Hot grease from a grill's tray drips into a cup, which the cook takes out through the cabinet's front and empties.

Datum: the top of the horizontal sheet on which the cup stands, at the centre of a 63 mm hole in it. The sheet is 1 mm thick.
- The tray's drain, 30 mm in diameter, ends 58.5 mm above the datum on the same axis.
- The front opening is 73 mm high from the sheet up.
- A gas pipe passes 99 mm to one side.

The cup must:
- hold at least 0.2 l;
- stay under the drain when the grill is rolled, yet come out by hand without tools;
- offer a grip that keeps fingers off the grease;
- stand hot fat, washing and damp.

20,000 a year.

Rolling must not shift the cup, and no tool may be needed, so the cup locates itself. A foot 60 mm across drops 4 mm into the hole. The cook lifts it by that much and draws it forward.

The floor around the foot rests on the sheet. The wall widens from 92 to 100 mm over 40 mm of height, which helps drawing and wiping. Inside, about 47 mm mean radius and 39 mm depth give π × 47² × 39 = 0.27 l.

A flat rim turns out 10 mm all round for the fingers. Its top is nearly 18 mm below the drain, enough to lift the foot clear. The mouth is more than three times as wide as the drain.

It is drawn from 0.8 mm DC01EK steel in one piece, with rounded corners, and enamelled against fat and rust. This is the enamelling grade: from plain DC01, hydrogen can burst flakes off the fired coat.

The model, in FreeCAD:

```python
"""Grease cup."""

import FreeCAD as App
import Part
from FreeCAD import Vector

Z = Vector(0, 0, 1)
SKIN = 0.8
CUP_D = 100
CUP_DEEP = 40
CUP_FOOT = 60


def band(t, *line):
    """Section of a folded sheet that lies to the left of a line; a corner's third number is its inside radius, else t."""
    normal = Vector(0, -1, 0)
    near = [Vector(p[0], 0, p[1]) for p in line]
    left = [normal.cross((b - a).normalize()) for a, b in zip(near, near[1:])]
    sides = []
    for offset in (0, t):
        side = []
        start = near[0] + left[0] * offset
        for k, (a, b) in enumerate(zip(left, left[1:]), 1):
            radius = (*line[k], t)[2]
            # both arcs of a fold share one centre, this far to the left of the line
            reach = radius + t if a.cross(b).dot(normal) > 0 else -radius
            centre = near[k] + (a + b) * (reach / (1 + a.dot(b)))
            first, middle, last = [centre + n * (offset - reach) for n in (a, (a + b).normalize(), b)]
            side += [Part.LineSegment(start, first), Part.Arc(first, middle, last)]
            start = last
        side.append(Part.LineSegment(start, near[-1] + left[-1] * offset))
        sides.append(side)
    head = Part.LineSegment(near[0] + left[0] * t, near[0])
    tail = Part.LineSegment(near[-1], near[-1] + left[-1] * t)
    edges = [*sides[0], tail, *sides[1][::-1], head]
    return Part.Face(Part.Wire([e.toShape() for e in edges]))


CUP_LINE = [(0, -4), (CUP_FOOT / 2 - 4, -4, 2), (CUP_FOOT / 2, 0, 2), (CUP_D / 2 - 4, 0, 6), (CUP_D / 2, CUP_DEEP, 3), (CUP_D / 2 + 10, CUP_DEEP)]

result = band(SKIN, *CUP_LINE).revolve(Vector(0, 0, 0), Z, 360)
Part.show(result)
```
